Two driven wheels carry a 3.3 kg cleaning robot over hard floor, rugs and door sills. This is the running surface of one wheel.

Requirements, measured from the wheel's axis and the inner face of its running surface:
- The axle is 35 mm above the floor.
- The hub is ABS. Its rim has a radius of 30 mm and runs from 0.5 to 16.5 mm across. A ridge 1 mm high stands round its middle, from 7.5 to 10.5 mm.
- The wheel turns inside a hood with 37 mm of radius, from 2 mm inside the inner face to 19 mm outside it.
- Load 18 N with the robot's water tank full; driving torque up to 0.5 N·m, both ways.
- It must pull the robot up a 16 mm square-edged sill, wet or dry.
- It must not creep off the hub.
- 200,000 a year.

Grip on a sill edge needs something that hooks over it, so a smooth band will not do. I use TPE, in a grade made to bond to ABS, moulded directly onto the hub. The hub's ridge then sits in a matching groove and keeps the tyre from walking sideways, with no gluing step.

The band is about 3 mm thick, and lugs rise from it to the 35 mm radius. There are two rows of 20, staggered by half a pitch. Each lug spans 9.2° of an 18° pitch, so at the middle of the tread one row takes over as the other lets go, and the wheel rolls without thumping.

The rows meet at mid-width, where the mould parts, and every lug tapers 1° outward from there, so both halves pull off without slides. At 17 mm wide the tyre keeps 2 mm to the hood on each side. Peak drive is only 0.5 N·m / 30 mm = 17 N at the rim, spread over the whole seat. The ridge is a plain ring and cannot stop the tyre from turning on the hub, so the bond must carry this: over 2π × 30 × 16 = 3,000 mm² it is about 0.006 MPa, which is very little for a TPE that bonds to ABS. A grade that does not bond could slip round.

The model, in FreeCAD:

```python
"""Tyre."""

import FreeCAD as App
import Part
from FreeCAD import Vector
from math import cos, hypot, radians, sin, tan

DRAFT = 1.0
RIB_COVE = 0.6
WHEEL_D = 70.0
WHEEL_W = 17.0
RIM_D = 60.0

UP = Vector(0, 0, 1)


def cove(before, here, after, r):
    """The start, middle and end of the arc that rounds the corner here."""
    a = (before - here).normalize()
    b = (after - here).normalize()
    inward = (a + b).normalize()
    angle = a.getAngle(b) / 2
    reach = r / tan(angle)
    return here + a * reach, here + inward * (r / sin(angle) - r), here + b * reach


TYRE_SEAT = [Vector(RIM_D / 2 + out, 0, z) for out, z in ((-0.15, 0.5), (0, 7.5), (1, 7.7), (1, 10.3), (0, 10.5), (-0.15, WHEEL_W - 0.5))]  # a ridge keys the tyre

r, lugs, half = RIM_D / 2, 20, WHEEL_W / 2

# Section of the carcass, revolved about the axle
low = cove(*TYRE_SEAT[0:3], RIB_COVE)
high = cove(*TYRE_SEAT[3:6], RIB_COVE)
outside = Part.makePolygon([
    high[2],
    TYRE_SEAT[5],
    Vector(r + 0.5, 0, WHEEL_W),
    Vector(r + 3, 0, WHEEL_W),
    Vector(r + 3.2, 0, half),
    Vector(r + 3, 0, 0),
    Vector(r + 0.5, 0, 0),
    TYRE_SEAT[0],
    low[0],
])
ridge = Part.makePolygon([low[2], TYRE_SEAT[2], TYRE_SEAT[3], high[0]])
section = Part.Wire(outside.Edges + [Part.Arc(*low).toShape()] + ridge.Edges + [Part.Arc(*high).toShape()])
tyre = Part.Face(section).revolve(Vector(0, 0, 0), UP, 360)

# One lug, narrowing by the draft from the middle of the tyre to its side
height = half - 0.2
inset = height * tan(radians(DRAFT))
root_x, root_y = r + 2.5, 3.4
tip_x, tip_y = WHEEL_D / 2 * cos(radians(4.6)), WHEEL_D / 2 * sin(radians(4.6))
slope = (tip_y - root_y) / (tip_x - root_x)


def lug_corners(z, inset):
    """Corners of the lug at level z, with its flanks and root moved in; it runs past the tread."""
    x0, x1 = root_x + inset, WHEEL_D / 2 + 1
    y0, y1 = [root_y + slope * (x - root_x) - inset * hypot(1, slope) for x in (x0, x1)]
    return [Vector(x0, -y0, z), Vector(x1, -y1, z), Vector(x1, y1, z), Vector(x0, y0, z)]


a = lug_corners(half, 0)
b = lug_corners(half + height, inset)
loops = [a, b] + [[a[i - 1], a[i], b[i], b[i - 1]] for i in range(4)]
faces = [Part.Face(Part.makePolygon(loop + loop[:1])) for loop in loops]
block = Part.makeSolid(Part.makeShell(faces))

# The cone's seam is turned away from the lug
tread = Part.makeCone(WHEEL_D / 2, WHEEL_D / 2 - inset, height, Vector(0, 0, half))
tread.rotate(Vector(0, 0, 0), UP, 180)
upper = block.common(tread).Solids[0]
lower = upper.mirror(Vector(0, 0, half), UP)

blocks = [lower.rotated(Vector(0, 0, 0), UP, k * 360 / lugs) for k in range(lugs)]
blocks += [upper.rotated(Vector(0, 0, 0), UP, (k + 0.5) * 360 / lugs) for k in range(lugs)]

result = tyre.multiFuse(blocks).removeSplitter()
Part.show(result)
```
